- Ties a slender door upright to the deck that it passes, and lets the fitter set the upright plumb before tightening.
- Datum: the line where the upright's front face meets the deck's top, at the middle of the upright's width.
- Upright: steel bar 38.1 mm wide and 19.05 mm thick. It is welded 659 mm below the deck and free for 615 mm above. It has an M8 thread in its front face, 22 mm up.
- Deck: steel plate 6.35 mm thick, with an M8 thread 22 mm in front of the datum. The upright passes through an opening, whose front edge lies 2 mm in front of the datum.
- Expected error of the upright at deck height: 2.5 mm in any direction.
- A cover's inner face stands 42 mm in front.
- Load: a door cylinder pushes or pulls with 75 N along the upright, 30 mm behind its middle.
- Occasional splashes.
- 80 a year.

The load is small: 75 N × 30 mm is about 2 N m. Adjustment shapes the part.

It is an angle of 3.04 mm 304 stainless, with one leg on the deck and one on the upright's front face. Each leg is 38 mm long, which leaves 4 mm to the cover in front, and the width equals the upright's 38.1 mm.

Each leg has one slot for an M8 screw, 9 mm wide with 5 mm between its end centres. The deck slot runs front to back and the upright's slot runs sideways. Together they give 2.5 mm each way in both directions, so the fitter can set the upright plumb and tighten two screws. Forward, though, the deck's edge stops the bar after 2 mm, 0.5 mm short of the expected error: the deck's opening must be cut 1 mm further forward before the deck is made. If only the threads are out of place, the bar stays unstressed. If the bar itself leans, setting it plumb springs it: 2.5 mm at the deck takes about 120 N front to back or 480 N sideways. Friction holds that, with about 1500 N at a clamping force of 10 kN and a coefficient of 0.15. Fixed holes would pull the bar to wherever the threads happen to lie.

Laser cutting makes outline and slots in one step, and one fold finishes the shape. Stainless needs no paint under the screws, where it would be rubbed off.

The part in CadQuery (millimetres):

```python
"""Upright cleat. Ties a door upright to the deck; its slots let the upright be set plumb"""

import cadquery as cq

BRACKET = 3.04
BRACKET_R = 4
BEAM = 38.1
CLEAT_L, CLEAT_SCREW, CLEAT_SETTING = 38, 22, 5
CLEAR = {3: 3.2, 4: 4.5, 5: 5.5, 6: 6.6, 8: 9, 10: 11, 12: 13.5, 16: 17.5}

slot_length = CLEAT_SETTING + CLEAR[8]
bend = BRACKET_R + BRACKET

deck_slot = (
    cq.Workplane("XY", origin=(0, -CLEAT_SCREW, 0))
    .slot2D(slot_length, CLEAR[8], 90)
    .extrude(BRACKET)
)
upright_slot = (
    cq.Workplane("XZ", origin=(0, 0, CLEAT_SCREW))
    .slot2D(slot_length, CLEAR[8])
    .extrude(BRACKET)
)

result = (
    cq.Workplane("YZ")
    .moveTo(-CLEAT_L, 0)
    .lineTo(-bend, 0)
    .tangentArcPoint((0, bend), relative=False)
    .lineTo(0, CLEAT_L)
    .lineTo(-BRACKET, CLEAT_L)
    .lineTo(-BRACKET, bend)
    .tangentArcPoint((-bend, BRACKET), relative=False)
    .lineTo(-CLEAT_L, BRACKET)
    .close()
    .extrude(BEAM / 2, both=True)
    .cut(deck_slot)
    .cut(upright_slot)
)
```
